When a drone is folded for the van, each arm lies across the end of its neighbour. Something on the neighbour must catch it and hold it there.

1. It pivots on an upright M4 screw between two ears 36 mm apart.
2. The tube to be held is 39.9 mm across and level with the middle of the ears. Its axis passes 42.9 mm from the pivot, square to the catch.
3. Stowed for flight, it lies beside its own arm, whose axis is 33 mm from the pivot and whose fitting is 24.5 mm in half width.
4. The stop walls at both ends of its swing are 6 mm from the pivot's axis.
5. It must hold the arm against at least 20 N at its motor pod, the arm's weight when the van corners, and let go by hand. The pod is 462 mm from the arm's hinge and the catch 295 mm, which makes 31 N at the catch.
6. It must stay where it is put, in flight too, without a latch.
7. 9,000 a year; outdoors, thousands of cycles.

A snap fit holds the tube without a separate spring or latch. Glass-filled nylon is springy enough for it and is moulded in one shot.

The catch is an open ring of 40 mm bore with a 34 mm mouth between its lips, so each jaw must spring 3 mm to pass the tube. The jaws are 3.6 mm thick and 12 mm wide, which the stop walls call for. A 1.8 mm slot behind each jaw lets it bend from the back of the ring, and so keeps the strain to an estimated 0.9%. I expect the tube to leave at 34 N or more, against the 31 N asked at the catch. That is a margin of only a tenth; this is to be tested. Flared lips guide the tube in.

The eye is 35.6 mm high and nearly fills the gap between the ears, so the clip can't tilt. A recess at each end takes a small O-ring, squeezed against the ear, whose friction keeps the clip where it is set. Pockets in the stem keep its walls thin.

CAD program (build123d, mm):

```python
"""Parking clip. Lies along x from its pivot; y is up, and z across its width."""

import math
from build123d import *

DRAFT = 1
FINE_DRAFT = 0.6  # ribs, bosses and cores
SOCKET_D = 40
FOLD_ANGLE = 120
PIVOT_Y = -35
EAR_IN = 18
CLIP_PIVOT = (-8, 33)
CLIP_W = 12
CLIP_WALL = 3.6
CLIP_MOUTH = 34.5
CLIP_LIP = 9
CLIP_STEM, CLIP_NECK, CLIP_RELIEF = 19, 12, 2  # a slot behind each jaw lets it bend from the back of the ring
CLIP_CELL, CLIP_CELL_PITCH, CLIP_CELLS_X = (3.8, 6), (5.2, 7.4), 10.2
CLIP_RING_GAP, CLIP_RING_SEAT, CLIP_PLAY = 1.2, 7.6, 0.2  # two squeezed O-rings 4 x 1.5 lie in recesses of the eye and hold the clip where it is set
CLIP_EYE_H = 2 * (EAR_IN - CLIP_PLAY)
CLIP_SWING = 270 - FOLD_ANGLE  # from beside its own arm to square to the folded neighbour
PARKED_X = -2 * PIVOT_Y * math.sin(math.radians(FOLD_ANGLE))  # the folded neighbour crosses the arm's axis here
CLIP_REACH = (PARKED_X - CLIP_PIVOT[0]) * math.cos(math.radians(180 - CLIP_SWING)) - CLIP_PIVOT[1] * math.sin(math.radians(CLIP_SWING))


def polar(radius, angle):
    return radius * math.cos(math.radians(angle)), radius * math.sin(math.radians(angle))


def lean(height, draft=FINE_DRAFT):
    """How far a drafted wall leans over its height."""
    return abs(height) * math.tan(math.radians(draft))


ALONG_Y = (90, 0, 0)


def half_section(*points):
    """A closed outline in the XZ plane, to be revolved: (r, z) about Z, or (x, r) about X."""
    with BuildSketch(Plane.XZ) as section:
        Polygon(*points, align=None)
    return section.sketch


def drafted(sketch, z0, z1, draft=DRAFT):
    """A plan at height z0, carried to z1 with its walls leaning in."""
    solids = []
    for face in sketch.faces():
        solid = Solid.extrude_taper(face if face.normal_at().Z > 0 else -face, (0, 0, abs(z1 - z0)), draft)
        solids.append(Pos(0, 0, z0) * (solid if z1 > z0 else solid.mirror(Plane.XY)))
    return solids


def peg(diameter, z0, z1, draft=FINE_DRAFT):
    """A drafted round boss or core pin on the z axis, with that diameter at its tip, z1."""
    with BuildPart() as pin:
        revolve(half_section((0, z0), (diameter / 2 + lean(z1 - z0, draft), z0), (diameter / 2, z1), (0, z1)), Axis.Z)
    return pin.part


def ring_recess(side):
    """The seat of a friction ring in the clip's eye, toward y on that side."""
    return Rot(*ALONG_Y) * peg(CLIP_RING_SEAT, -side * CLIP_EYE_H / 2, -side * (EAR_IN - CLIP_RING_GAP), 3)


def eye_core():
    return Rot(*ALONG_Y) * peg(3.4, -CLIP_EYE_H / 2, CLIP_EYE_H / 2)


machined = True

inner, outer, eye, lip = SOCKET_D / 2, SOCKET_D / 2 + CLIP_WALL, CLIP_EYE_H / 2, CLIP_WALL + 0.3
jaw, relief = math.degrees(math.asin(CLIP_MOUTH / 2 / inner)), outer + CLIP_RELIEF / 2 - 0.2
neck = math.degrees(math.asin((CLIP_NECK + CLIP_RELIEF) / 2 / relief))
with BuildSketch() as plan:
    Polygon((1, 1.5 - eye), (CLIP_STEM, 1.5 - eye), (CLIP_STEM, eye - 1.5), (1, eye - 1.5), align=None)
    with Locations((CLIP_STEM + 1, 0)):
        Rectangle(2 * CLIP_RELIEF, CLIP_NECK + CLIP_RELIEF)
    for side in (-1, 1):
        with BuildLine(mode=Mode.PRIVATE) as slot:
            CenterArc((CLIP_REACH, 0), relief, 180 + side * neck, side * 30)
        SlotArc(slot.line.edge(), CLIP_RELIEF, mode=Mode.SUBTRACT)
    with Locations((CLIP_REACH, 0)):
        Circle(outer)
        Polygon((0, 0), polar(2 * outer, -jaw), (2 * outer, 0), polar(2 * outer, jaw), align=None, mode=Mode.SUBTRACT)
        Circle(inner, mode=Mode.SUBTRACT)
with BuildSketch() as lips:  # lead-in for the tube
    for side in (-1, 1):
        with Locations(Pos(CLIP_REACH, 0) * Pos(*polar(inner + lip / 2, side * jaw)) * Rot(0, 0, side * 30) * Pos(CLIP_LIP / 2, 0)):
            SlotCenterToCenter(CLIP_LIP, lip)
with BuildSketch() as cells:  # between the stem's grid of ribs
    with Locations((CLIP_CELLS_X, 0)), GridLocations(*CLIP_CELL_PITCH, 2, 4):
        RectangleRounded(*CLIP_CELL, 1.2)
    with Locations((CLIP_REACH - outer - 1.5, 0)):
        RectangleRounded(3, CLIP_NECK - 4, 1)
with BuildPart() as clip:
    for z in (-CLIP_W / 2, CLIP_W / 2):
        add(drafted(plan.sketch, 0, z, FINE_DRAFT) + drafted(lips.sketch, 0, 0.95 * z, FINE_DRAFT))
        add(drafted(cells.sketch, z, math.copysign(1.2, z)), mode=Mode.SUBTRACT)
    Cylinder(CLIP_W / 2 - 0.6, CLIP_EYE_H, rotation=ALONG_Y)
    add([eye_core(), ring_recess(1), ring_recess(-1)], mode=Mode.SUBTRACT)
    if machined:
        Cylinder(4.3 / 2, CLIP_EYE_H, rotation=ALONG_Y, mode=Mode.SUBTRACT)

result = clip.part
```
